Rocking wheel carriers under the robot's deck need firm end stops. The stop itself is a bought rubber buffer, 20 mm across and 15 high, with an M6 stud 10 long. Its striking face has to stand 70 mm below the underside of the deck, which is 4 mm aluminium with a 6.6 mm hole at each place. Design the piece between deck and buffer.

A carrier can strike with 500 N, tilted up to 9 degrees from square. There are four stops in a robot, so 8,000 pieces a year. They sit inside the base, dry, and are fitted before the deck goes on.

70 less the buffer's 15 leaves 55 mm, and a plain round pillar fills it. It is cut from 12 mm free-cutting steel bar, faced, tapped M6 at both ends and zinc plated. It is the same at both ends, so it can't be fitted the wrong way round.

The blow's tilt matters more than its push. 500 N at 9 degrees gives 78 N sideways, 70 mm below the deck, or 5.5 N m. Where the thread hollows the bar, about 159 mm³ of section modulus remains, so the stress is 34 MPa.

The threads are 13 mm deep. That swallows the buffer's 10 mm stud and the 8 mm that a 12 mm screw has left after the deck, so neither bottoms before it clamps. Both ends have a 0.5 mm chamfer.

The model, in CadQuery:

```python
"""Stop pillar."""

import cadquery as cq

PITCH = {3: 0.5, 4: 0.7, 5: 0.8, 6: 1, 8: 1.25}
STOP_PILLAR_L = 55
END_THREAD = 13  # depth of the M6 thread at each end
PILLAR_D = 12


def blind_thread(body, face, size, depth):
    """Tapped to depth, the core hole three pitches deeper."""
    pitch = PITCH[size]
    body = body.faces(face).workplane(origin=(0, 0, 0)).hole(size, depth)
    return body.faces(face).workplane(origin=(0, 0, 0)).hole(round(size - pitch, 1), depth + 3 * pitch)


def pillar(d, length):
    """A round bar, tapped M6 at both ends."""
    body = cq.Workplane("XY").circle(d / 2).extrude(length).edges("%CIRCLE").chamfer(0.5)
    body = blind_thread(body, "<Z", 6, END_THREAD)
    return blind_thread(body, ">Z", 6, END_THREAD)


def make_stop_pillar():
    return pillar(PILLAR_D, STOP_PILLAR_L)


result = make_stop_pillar()
```
